The job is the moving half of a friction hinge that carries a drone's spray head. It hangs in a fork and holds a 22 mm tube below.

From the hinge bolt's axis, which is the datum:
- The bolt is M5. The fork is 16 mm wide, less a 1 mm friction washer, 20 mm across, on each side.
- Above the bolt the fork leaves a clear radius of 11.4 mm.
- Two sloping stops pass 11 mm from the axis. They should meet flat flanks at 65° of swing to either side.
- The fork's cheeks end in an 11 mm radius.
- The tube hangs straight down, with its top end 18 mm below the axis. It will be glued.

The head and tube weigh about 0.3 kg, and landings double that. The hinge is set to slip at about 1.5 N m. Spray and wash water run over it. 120 a year.

A flat tongue that turns into a round socket is an easy shape to print and an awkward one to machine. PA12 powder printing suits the small load and the wet.

The tongue is 14 mm thick to fill the fork between its washers. Its end has an 11 mm radius, 0.4 mm clear of the fork, and its flanks run down straight and parallel, so they land flat on the stops. The bolt hole is 5.2 mm.

The socket is 32 mm across and starts 13 mm below the bolt, which clears the cheeks by 2 mm through the whole swing. Its bore is 22.4 mm, leaving 0.2 mm all round for glue. It is 18 mm deep and ends in a floor that sets the tube's height. Toward its mouth the outside tapers to 26 mm.

The model, in build123d:

```python
"""Stalk knuckle."""

import math
from build123d import *

CLEAR = {3: 3.4, 4: 4.5, 5: 5.5}
LEAD_IN = 0.4
PRINT_PLAY = 0.4
STALK_EYE_R = 11
STALK_TONGUE = 14
STALK_SOCKET_D, STALK_SOCKET_Z = 32, (-13, -36)
STALK_D = 22
STALK_Z = (-18, -102)
Y = Vector(0, 1, 0)
Z = Vector(0, 0, 1)
UP = (Align.CENTER, Align.CENTER, Align.MIN)
CUT = Mode.SUBTRACT


def boss(d, at, way, length, mode=Mode.ADD):
    with Locations(Plane(at, z_dir=way)):
        Cylinder(d / 2, length, align=UP, mode=mode)


def hole(d, at, way, depth, lead=0):
    """A plain hole; lead is the 45 degree chamfer or countersink at its mouth."""
    boss(d, at, way, depth, CUT)
    if lead:
        with Locations(Plane(at, z_dir=way)):
            Cone(d / 2 + lead, d / 2, lead, align=UP, mode=CUT)


def outline(corners, plane=Plane.XY):
    """A face through corners (u, v) or (u, v, radius)."""
    with BuildSketch() as flat:
        with BuildLine():
            Polyline(*[c[:2] for c in corners], close=True)
        make_face()
        for u, v, radius in (c for c in corners if len(c) == 3):
            fillet(flat.vertices().sort_by_distance((u, v, 0))[0], radius)
    return plane * flat.sketch


def turned(corners, mode=Mode.ADD):
    """Revolves corners (radius, z) about z."""
    revolve(outline(corners, Plane.XZ), Axis.Z, mode=mode)


def eye_sketch(reach):
    """The knuckle's round eye, running out straight to z = reach."""
    return outline([(-STALK_EYE_R, reach), (-STALK_EYE_R, math.copysign(STALK_EYE_R, -reach), STALK_EYE_R - 0.1), (STALK_EYE_R, math.copysign(STALK_EYE_R, -reach), STALK_EYE_R - 0.1), (STALK_EYE_R, reach)], Plane.XZ)


top, foot = STALK_SOCKET_Z
r = STALK_SOCKET_D / 2
with BuildPart() as knuckle:
    turned([(0, top), (r, top), (r, foot + 12), (r - 3, foot), (0, foot)])
    extrude(eye_sketch(top), STALK_TONGUE / 2, both=True)
    hole(STALK_D + PRINT_PLAY, (0, 0, foot), Z, STALK_Z[0] - foot, LEAD_IN)
    hole(CLEAR[5] - 0.3, (0, -r, 0), Y, 2 * r)

result = knuckle.part
```
